One turn of this handwheel moves a grinder's slide by 0.1 mm, and the operator must read 0.001 mm on it. It sits on a 17.97 mm shaft end, 46 mm long, with a 6 mm key that stands 2.5 mm proud. A washer of 25 mm and an M10 screw hold it from the front and need the hub to be 48 mm long. Behind the hub is a fixed flange, 70 mm in diameter, with the zero mark on its rim. The hub bears on a shoulder of the shaft, 19.95 mm in diameter with a 0.5 mm chamfer, which stands up to 0.15 mm in front of the flange. Turning takes up to 1 Nm, by fingers that may be wet with coolant. Nothing else stands within 75 mm of the axis. Make it for 120 machines a year, one on each.

Reading 0.001 mm out of 0.1 needs 100 divisions. I put them on the hub itself, as a dial of 70 mm that matches the fixed flange. They are then 2.2 mm apart, easy to tell, and cut in as notches 4.5 mm long, so wear and coolant can't wipe them off. If all 100 were alike and bore no figures, the operator couldn't tell 0 from 50, and would have to count them. So every tenth notch is 8 mm long and has its figure, 0 to 90, engraved 4 mm high in front of it. The figures rise as the wheel is turned clockwise. Their strokes are 0.6 mm wide, of which the powder coat leaves some 0.44, and 0.3 to 0.4 deep.

The wheel is turned from 6061 aluminium, milled and powder-coated, with the bore, the keyway and the hub's ends masked, since a coat of some 0.08 mm would more than fill the bore's 0.03 mm of play. The rim is 138 mm across, so 1 Nm takes about 15 N at the fingers. It is 20 mm thick with 7 mm rounded edges and stands 28 mm in front of the flange, which leaves the dial in view.

Two curved windows between 36 and 52 mm radius lighten the wheel and give fingers a hold; two 14 mm spokes remain. The bore is 18 mm, with a keyway 6 mm wide and 2.8 deep.

The hub meets the shaft's shoulder on only about 25 mm². At its usual 45 Nm the M10 screw would press on that with some 22 kN, or 900 MPa, and 6061-T6 yields at about 275: the hub would sink in and bind on the flange. So the screw is tightened to only 8 Nm, with locking sealant on its thread; that gives 4 kN and 160 MPa, and the key carries the turning.

The model, in FreeCAD:

```python
"""Fine handwheel."""

import FreeCAD as App
import Part
from FreeCAD import Vector

WORM_END = 18
HANDWHEEL_L = 48  # its screw is tightened to only 8 Nm, to spare the hub's small seat
TICK_D = 1.191
TICK_OFF = 0.4
TICK_L = 4.5
LONG_TICK_L = 8
FIGURE_Z, FIGURE_DEPTH, DIGIT_STEP = 11, 0.4, 3
# a digit's strokes: place right of its middle and above it, width and height
STROKES = {
    "a": (0, 1.7, 2.2, 0.6),
    "b": (0.8, 0.85, 0.6, 2.3),
    "c": (0.8, -0.85, 0.6, 2.3),
    "d": (0, -1.7, 2.2, 0.6),
    "e": (-0.8, -0.85, 0.6, 2.3),
    "f": (-0.8, 0.85, 0.6, 2.3),
    "g": (0, 0, 2.2, 0.6),
}
DIGITS = (
    "abcdef", "bc", "abdeg", "abcdg", "bcfg",
    "acdfg", "acdefg", "abc", "abcdefg", "abcdfg",
)
FINE_HANDWHEEL = (138, 70, WORM_END, (36, 52), 2, 100)

(d, dial, bore, window, spokes, divisions), rim = FINE_HANDWHEEL, HANDWHEEL_L - 20

O = Vector(0, 0, 0)
Z = Vector(0, 0, 1)

disc = Part.makeCylinder(d / 2, 20, Vector(0, 0, rim))
disc = disc.makeFillet(7, [e for e in disc.Edges if isinstance(e.Curve, Part.Circle)])
wheel = disc.fuse(Part.makeCylinder(dial / 2, rim))
wheel = wheel.cut(Part.makeCylinder(bore / 2, HANDWHEEL_L))

spoke = Part.makeBox(d / 2, 14, 20, Vector(0, -7, rim))
spoke_bars = [spoke.rotated(O, Z, 180 + i * 360 / spokes) for i in range(spokes)]
windows = Part.makeCylinder(window[1], 20, Vector(0, 0, rim))
windows = windows.cut(Part.makeCylinder(window[0], 20, Vector(0, 0, rim)))
windows = windows.cut(spoke_bars)
corners = [
    e
    for e in windows.Edges
    if isinstance(e.Curve, Part.Line) and abs(e.Curve.Direction.z) > 0.99
]
windows = windows.makeFillet(7, corners)

keyway = Part.makeBox(bore / 2 + 2.8, 6, HANDWHEEL_L, Vector(0, -3, 0))

# ten rings of notches; those of the first, every tenth on the dial, are longer
for k in range(10):
    tick = Part.makeCylinder(
        TICK_D / 2, TICK_L if k else LONG_TICK_L, Vector(dial / 2 + TICK_OFF, 0, 0)
    )
    count = divisions // 10
    ticks = [
        tick.rotated(O, Z, 90 + k * 360 / divisions + i * 360 / count)
        for i in range(count)
    ]
    wheel = wheel.cut(ticks)

# figures 0 to 90, upright to a reader in front of the wheel
for tens in range(10):
    number = str(10 * tens)
    strokes = []
    for n, digit in enumerate(number):
        middle = (n - (len(number) - 1) / 2) * DIGIT_STEP
        for name in DIGITS[int(digit)]:
            x, up, wide, high = STROKES[name]
            corner = Vector(
                middle + x - wide / 2,
                dial / 2 - FIGURE_DEPTH,
                FIGURE_Z - up - high / 2,
            )
            strokes.append(Part.makeBox(wide, 2 * FIGURE_DEPTH, high, corner))
    figure = strokes[0].multiFuse(strokes[1:]).removeSplitter()
    wheel = wheel.cut(figure.rotated(O, Z, 36 * tens))

result = wheel.cut(windows).cut(keyway)
Part.show(result)
```
